- The aircraft's half of a quick coupling for accessories. 120 a year; rain; the heaviest accessory pulls with 60 N along the axis.
- Datum: the seat on a 2 mm plate, z outward along the axis, mm.
- Plate: an 18 mm hole, and M3 screws from behind at (±6, ±13).
- Accessory: a 38.9 spigot with three lugs, 5.9 wide and 3 h9 thick, out to 42.8 diameter, at 0, 115 and 245°.
- Locking ring: thread M45 × 1.5, lower edge at z = 5.5; its lip must seat at z = 17 over the lugs, 60° from open.
- Lock pin: 5.9 diameter, radial along +y at z = 4.2; its heel moves from radius 14.3 to 12.
- Contact block: 37.6 across, underside at z = 9, with a 17.7 stem and a 2.9 peg at (-15, 0).

Nearly every face is round about one axis, so this is turned from 6061-T6 bar; slots and holes follow. The metal is light, threads well and can be anodised against rain.

The rim at z = 17 is the seat for the ring's lip. Three slots, 6 mm wide and 3 mm deep, let the lugs lie level with that rim, so the ring closes on metal and doesn't jam on a thick lug. Their depth must be held to 3 +0.05/0: a slot 0.1 mm too shallow would stop the ring 24° early, and the lock pin couldn't engage. The slots cut through the thread and must be milled in time with it, or the ring would seat at the wrong angle.

Below the thread a 43 mm relief, 3 mm long, gives the tool its run-out. A 48 mm base, 5 mm thick, spreads the load on the plate. The 39 mm bore ends on a floor at z = 9, which gives the M3 threads 9 mm.

The lock pin's 6 mm bore stops at radius 12, which ends its stroke. It passes 1.5 mm from the nearest screw holes.

The part in CadQuery (millimetres):

```python
"""Coupling body."""

import cadquery as cq

COUPLING_D = 48
COUPLING_BASE = 5
COUPLING_RIM = 17
COUPLING_BORE = 39
COUPLING_FLOOR = 9
COUPLING_THREAD = 45
COUPLING_RELIEF = (43, 3)
COUPLING_STEM = 18
COUPLING_SCREW = (6, 13)
LUG_ANGLES = (0, 115, 245)
LUG_W = 6
LUG_T = 3
BOLT_Z = 4.2
BOLT_BORE = 6
BOLT_FLOOR = 12
CONTACT_PEG = (-15, 0, 3)  # clocks the contact block to the slots

neck, relief = COUPLING_RELIEF[0] / 2, COUPLING_BASE + COUPLING_RELIEF[1]
thread, bore = COUPLING_THREAD / 2, COUPLING_BORE / 2

body = (
    cq.Workplane("XZ")
    .polyline([
        (COUPLING_STEM / 2, 0),
        (COUPLING_D / 2, 0),
        (COUPLING_D / 2, COUPLING_BASE),
        (neck, COUPLING_BASE),
        (neck, relief),
        (thread, relief),
        (thread, COUPLING_RIM - 1),
        (thread - 1, COUPLING_RIM),
        (bore + 0.5, COUPLING_RIM),
        (bore, COUPLING_RIM - 0.5),
        (bore, COUPLING_FLOOR),
        (COUPLING_STEM / 2, COUPLING_FLOOR),
    ])
    .close()
    .revolve(360, (0, 0, 0), (0, 1, 0))
)

screws = (
    cq.Workplane("XY")
    .rarray(2 * COUPLING_SCREW[0], 2 * COUPLING_SCREW[1], 2, 2)
    .circle(3 / 2)
    .extrude(COUPLING_FLOOR)
)
peg = (
    cq.Workplane("XY")
    .center(*CONTACT_PEG[:2])
    .circle(CONTACT_PEG[2] / 2)
    .extrude(COUPLING_FLOOR)
)
body = body.cut(screws).cut(peg)

lug = (
    cq.Workplane("XY", origin=(0, 0, COUPLING_RIM - LUG_T))
    .box(COUPLING_D, LUG_W, LUG_T, centered=(False, True, False))
)
for turn in LUG_ANGLES:
    body = body.cut(lug.rotate((0, 0, 0), (0, 0, 1), turn))

bolt = (
    cq.Workplane("XZ", origin=(0, BOLT_FLOOR, BOLT_Z))
    .circle(BOLT_BORE / 2)
    .extrude(-COUPLING_D / 2)
)
result = body.cut(bolt)
```
